- This part carries powder from a standing hollow shaft into a turning furnace tube, and holds the inner ring of the shaft's front bearing.
- Datum: the front face of that inner ring, distances towards the furnace.
- Bearing 6804: inner ring 23.8 mm outside, outer ring 24.2 mm inside. The outer ring turns either way at up to 60 rpm.
- Shaft: bore 17 mm, journal 19.99 mm up to 9.7 mm, then M20 x 1 from 10.7 to 20.7 mm, its end. Tightening torque is 10 N m.
- Felt ring, bore 24 mm, from 1.7 to 3.7 mm: it turns and must wipe this part to keep dust from the bearing.
- Housing throat, 27 mm, also turning, up to 5.2 mm. The part is fitted through it.
- The furnace flange's face is at 7.7 mm. Powder must be let go at least 20 mm beyond it.
- Yearly need: 300. Argon or nitrogen, vacuum to 1.5 bar, 0 to 80 °C.

One turned piece of 304 does both jobs: it is the powder's outlet and the bearing's nut. It is 32.7 mm long, so the powder leaves 25 mm beyond the furnace flange's face.

The clamping face is 23 mm across and touches only the inner ring. From there the outside ramps up to 24.5 mm within 1.5 mm, before the felt begins. That presses 0.25 mm into the felt all round and stays 1.25 mm clear of the turning throat.

At 10 N m the thread pulls with 10/(0.2 x 0.02) = 2.5 kN. On the face's 82 mm² that is 30 MPa.

The bore is plain over the journal, which guides the spout, and then threaded for 8 mm. Beyond the shaft's end it widens to 21 mm. That is more than the thread's 20 mm, so the thread can be cut from the mouth, and the powder meets no ledge. Because the bearing drags either way, the thread is set in locking compound.

CAD program (build123d, mm):

```python
"""Spout."""

from build123d import *

EDGE = 0.3  # broken edges
CAP_AT = 13.5
MOUTH_AT = 92
BEARING_L = 7
FRONT_BORE = 20
INNER_SHOULDER_D = 23
SPACER_L = 2
SPOUT_D = 24.5
MOUTH_D = 21
SHAFT_END = 80
RAMP_L = 1.5
CAP_WALL = 3
MAGNET_L = 6
TEETH = 8
TOOTH_W = 0.3
GROOVE_W = 1
TOOTH_PITCH = TOOTH_W + GROOVE_W
POLE_L = TEETH * TOOTH_PITCH - GROOVE_W
STACK_AT = CAP_AT + CAP_WALL
LAND_AT = STACK_AT + BEARING_L
MAGNET_AT = LAND_AT + SPACER_L + POLE_L
POLES_AT = (MAGNET_AT - POLE_L, MAGNET_AT + MAGNET_L)
FRONT_AT = POLES_AT[1] + POLE_L + SPACER_L
STACK_END = FRONT_AT + BEARING_L
SPOUT_L, SPOUT_THREAD_END = MOUTH_AT - STACK_END, SHAFT_END - STACK_END


def rod(d, start, end, mode=Mode.ADD):
    with Locations((0, 0, (start + end) / 2)):
        Cylinder(d / 2, abs(end - start), mode=mode)


def bore(d, start, end):
    rod(d, start, end, Mode.SUBTRACT)


def turned(*points, plane=Plane.XY, mode=Mode.ADD):
    """Revolves (diameter, height) points about the plane's normal."""
    outline = [(0, points[0][1]), *[(d / 2, z) for d, z in points], (0, points[-1][1])]
    with BuildSketch(Plane(plane.origin, plane.x_dir, -plane.y_dir)) as half:
        Polygon(*dict.fromkeys(outline), align=None)
    revolve(half.sketch, Axis(plane.origin, plane.z_dir), mode=mode)


def rims(piece, *places):
    """The round edges at these (diameter, height) places."""
    circles = piece.edges().filter_by(GeomType.CIRCLE)
    return [e for e in circles for d, z in places if abs(2 * e.radius - d) + (e.arc_center - (0, 0, z)).length < 0.001]


with BuildPart() as spout:
    turned((INNER_SHOULDER_D, 0), (SPOUT_D, RAMP_L), (SPOUT_D, SPOUT_L))
    bore(FRONT_BORE, 0, SPOUT_L)  # plain on the journal, then threaded
    bore(MOUTH_D, SPOUT_THREAD_END, SPOUT_L)
    chamfer(rims(spout, (SPOUT_D, SPOUT_L), (MOUTH_D, SPOUT_L), (FRONT_BORE, 0)), EDGE)

result = spout.part
```
